When a robot is hauled back by its 5.5 mm network cable, 60 N must go into the deck and not into the plug. This part is the lower half of the cable's clamp; a saddle presses the cable down from above with two M2.5 screws. From a datum on the deck's top, the screws enter threaded standoffs 7 mm to either side, 4.2 mm thick and 3 mm proud. The cable leaves straight aft. From 14.5 mm aft the deck gives way to a switch guard 7 mm high, which the cable must clear. Behind the robot the cable swings to any side. Two posts are made a year.

Height comes first. With the cable's axis 11 mm above the deck, its underside passes 1.2 mm over the guard.

That height gives the haul a lever: 60 N × 11 mm = 660 N mm. I carry the foot 14 mm aft of the screws, almost to the deck's end, so the screws hold 660/14 = 47 N, or 24 N each. Sintered PA12 is ample for this and forms the curved groove directly.

The cable lies in a half groove of 2.85 mm radius, gripped over 8 mm. Over the last 10 mm the groove opens in a bell mouth curved to 10 mm through a full 90°, so that even a pull straight to the side doesn't kink the cable at an edge. A gentler curve of 16.5 mm, three cable diameters, would turn through only 37° in that length, and a pull straight to the side would bend the cable by another 53° over the mouth's sharp end. For this mouth the post reaches 13.6 mm to either side at its aft end; the middle of the foot's aft edge loses less than 0.2 mm to it. The saddle is the mouth's upper half, so I ask its designer for the same 10 mm curve through 90° and the same 13.6 mm. Recesses of 4.6 mm in the foot drop over the standoffs; the post sits flat on the deck, and they locate it.

CAD program (build123d, mm):

```python
"""Tether post. The origin lies on the cable's axis, 11 above the deck's top and midway between the screws; +Y is aft, +X the robot's left."""

import math
from build123d import *

CLEAR = {2: 2.4, 2.2: 2.6, 2.5: 2.9, 2.9: 3.3, 3: 3.4}
PLATE = 2
STANDOFF_D, STANDOFF_LENGTH = 4.2, 5  # M2.5, pressed into the deck from below
COMPUTER_LIFT = STANDOFF_LENGTH - PLATE
TETHER_D = 5.5
CLAMP_SCREW = 7
CLAMP_GRIP = 4
CLAMP_MOUTH = 10
TETHER_HIGH = 11
ADD, CUT = Mode.ADD, Mode.SUBTRACT
MIDDLE = ((0, 0),)


def polar(r, degrees, about=(0, 0)):
    return about[0] + r * math.cos(math.radians(degrees)), about[1] + r * math.sin(math.radians(degrees))


def pad(sketch, z0, z1, mode=ADD, on=Plane.XY):
    """Extrudes a sketch between two heights over a plane."""
    extrude(on.offset(z0).location * sketch, z1 - z0, dir=on.z_dir, mode=mode)


def discs(d, at=MIDDLE):
    with BuildSketch() as s:
        with Locations(*at):
            Circle(d / 2)
    return s.sketch


def bore(d, z0, z1, at=MIDDLE, on=Plane.XY):
    pad(discs(d, at), z0, z1, CUT, on)


def outline(points, radius=0):
    """A polygon with rounded corners; a third number is that corner's own radius."""
    with BuildSketch() as s:
        Polygon(*[p[:2] for p in points], align=None)
        for p in points:
            if r := (p[2] if len(p) > 2 else radius):
                fillet(s.vertices().sort_by_distance((*p[:2], 0))[0], r)
    face = s.sketch.face()
    return Sketch([face if face.normal_at().Z > 0 else -face])


def mirrored(points):
    """The left half of an outline, and its mirror image."""
    return [*points, *[(-p[0], *p[1:]) for p in reversed(points)]]


def contour(*steps):
    """A closed outline: a point is a straight line to it, two points are an arc through the first to the second."""
    with BuildSketch() as s:
        with BuildLine():
            here = steps[0]
            for step in (*steps[1:], steps[0]):
                if isinstance(step[0], tuple):
                    ThreePointArc(here, *step)
                    here = step[1]
                elif math.dist(here, step) > 1e-6:
                    Line(here, step)
                    here = step
        make_face()
    face = s.sketch.face()
    return Sketch([face if face.normal_at().Z > 0 else -face])


def clamp_half(z0, z1):
    """Round the tether, which lies along Y; the groove opens aft in a bell mouth that curves through 90 degrees, for a pull to any side."""
    r, end, half = TETHER_D / 2 + 0.1, CLAMP_GRIP + CLAMP_MOUTH, CLAMP_SCREW + 3.6
    centre = (r + CLAMP_MOUTH, CLAMP_GRIP)
    pad(outline(mirrored([(half, -CLAMP_GRIP), (half, CLAMP_GRIP), (half + 3.4, end + 0.1, 1)]), 2), z0, z1)  # the mouth's cut trims the last 0.1
    revolve(contour((0, -CLAMP_GRIP), (r + 0.5, -CLAMP_GRIP), (r, 0.5 - CLAMP_GRIP), (r, CLAMP_GRIP),
                    (polar(CLAMP_MOUTH, 135, centre), polar(CLAMP_MOUTH, 90, centre)), (2 * half, end), (2 * half, end + 1), (0, end + 1)), Axis.Y, mode=CUT)
    bore(CLEAR[2.5], z0, z1, [(-CLAMP_SCREW, 0), (CLAMP_SCREW, 0)])


with BuildPart() as p:
    clamp_half(-TETHER_HIGH, 0)
    bore(STANDOFF_D + 0.4, -TETHER_HIGH, COMPUTER_LIFT + 0.3 - TETHER_HIGH, [(-CLAMP_SCREW, 0), (CLAMP_SCREW, 0)])

result = p.part
```
